Room air must not reach the cold core of a tube cooler, or water will collect there. This part fills the space round the core. All heights are from the heat sink's upper face. The core is a plate of 76 x 72 mm, from 3.5 to 15.5 mm up, and four wells of 34 mm diameter at (±18.75, ±22) that rise to 91 mm. Below, an 88 mm square foam mat, 5 mm high when free, surrounds the plate. The leads leave through a 5 mm wide slot in the middle of its left and right sides, plugged with silicone. Above, a soft gasket has its underside at 81.5 mm. A cover encloses the part from 35 mm up; inside, it is 85.8 mm square at that height and 83.4 mm at the gasket. The part goes on from above, over the wells, and is touched by surfaces from 4 to 80 °C. 600 a year are needed.

The gaps between wells are too narrow to wrap by hand, so one moulded piece fills them all. EPDM blown in a closed mould gives closed cells with a skin, which take up no water.

The holes are 33 mm on 34 mm wells, so the foam grips by 3%. Outside, the part follows the cover's 1.5° slope and is 0.5 mm oversize on each side. It is 78.5 mm high, which presses it 1 mm into both mat and gasket.

The base is 88.4 mm square and matches the mat, so the seam can be bonded all round. Across the mat's two slots the base lands on silicone, on which contact glue doesn't hold; a fresh bead of silicone closes the seam there. A recess of 77 x 73 mm, 11.5 deep, clears the plate and leaves at least 5.6 mm of foam beside it. The thinnest wall is about 3.7 mm, beside the wells at the top, and the web between close wells is 4.5 mm. Both are thick enough for the foam to fill.

The part in FreeCAD (millimetres):

```python
"""Foam jacket, upright; z = 0 is its base, 4 mm above the heat sink's upper face."""

from math import radians, tan
import FreeCAD as App
import Part
from FreeCAD import Vector

WELL_PITCH = (37.5, 44)
WELL_D = 34
PLATE, PLATE_R = (76, 72, 12), 4
PELTIER = (20, 20, 3.5)
MAT_T = 5
SINK_H = 13
SKIRT_GAP = 7  # cooling air leaves under the skirt
SKIRT = (152, 149, 15)
COLLAR_H = 31
WALL = 2.5
DRAFT = 1
COVER_W = 88
COVER_H = 53.5
COVER_DRAFT = 1.5
COVER_WALL, COVER_TOP = 2.5, 3
GASKET_T = 4
JACKET_R, FOAM_SNUG, FOAM_SQUEEZE = 6, 0.5, 1  # the jacket is snug on the wells and in the cover, and presses into mat and gasket
JACKET_HOLE_D = WELL_D - 2 * FOAM_SNUG
STUD_L = 28
PLATFORM_Z = STUD_L - SKIRT[2] - SKIRT_GAP  # heights named _Z count from 19 mm below the heat sink's upper face
SINK_TOP = PLATFORM_Z + SINK_H
SKIRT_Z = PLATFORM_Z + SKIRT_GAP
PLATE_Z = SINK_TOP + PELTIER[2]
PLATE_TOP = PLATE_Z + PLATE[2]
DECK_Z = SKIRT_Z + SKIRT[2]
COVER_Z = DECK_Z + COLLAR_H - WALL - COVER_WALL
GASKET_Z = COVER_Z + COVER_H - COVER_TOP - GASKET_T
JACKET_Z = SINK_TOP + MAT_T - FOAM_SQUEEZE
JACKET_H = GASKET_Z + FOAM_SQUEEZE - JACKET_Z


def corners(pitch):
    """Front left, front right, rear left, rear right."""
    return [(i * pitch[0] / 2, j * pitch[1] / 2) for j in (-1, 1) for i in (-1, 1)]


def cover_width(z):
    """Over the cover's drafted walls, at height z, counted as COVER_Z is."""
    return COVER_W + 2 * (COVER_Z + COVER_H - z) * tan(radians(COVER_DRAFT))


def rounded_rectangle(length, width, radius, z):
    """A wire centred on the z axis, at height z."""
    x, y = length / 2, width / 2
    a, b = x - radius, y - radius
    up = Vector(0, 0, 1)
    return Part.Wire([
        Part.makeLine(Vector(-a, -y, z), Vector(a, -y, z)),
        Part.makeCircle(radius, Vector(a, -b, z), up, 270, 360),
        Part.makeLine(Vector(x, -b, z), Vector(x, b, z)),
        Part.makeCircle(radius, Vector(a, b, z), up, 0, 90),
        Part.makeLine(Vector(a, y, z), Vector(-a, y, z)),
        Part.makeCircle(radius, Vector(-a, b, z), up, 90, 180),
        Part.makeLine(Vector(-x, b, z), Vector(-x, -b, z)),
        Part.makeCircle(radius, Vector(-a, -b, z), up, 180, 270),
    ])


def drafted_block(length, width, radius, height, draft):
    """A rounded block on z = 0 whose walls lean inwards by the draft angle."""
    inset = height * tan(radians(draft))
    bottom = rounded_rectangle(length, width, radius, 0)
    top = rounded_rectangle(length - 2 * inset, width - 2 * inset, radius - inset, height)
    return Part.makeLoft([bottom, top], True, True)


def jacket_form():
    """The jacket as a solid: it fills the cover under the gasket, and goes on down to the mat."""
    width = cover_width(JACKET_Z) - 2 * (COVER_WALL - FOAM_SNUG)
    return drafted_block(width, width, JACKET_R, JACKET_H, COVER_DRAFT)


jacket = jacket_form()
# Room for the core plate, closed all round
jacket = jacket.cut(drafted_block(PLATE[0] + 1, PLATE[1] + 1, PLATE_R, PLATE_TOP - JACKET_Z, DRAFT))
for x, y in corners(WELL_PITCH):
    jacket = jacket.cut(Part.makeCylinder(JACKET_HOLE_D / 2, JACKET_H + 2, Vector(x, y, -1)))

result = jacket
Part.show(result)
```
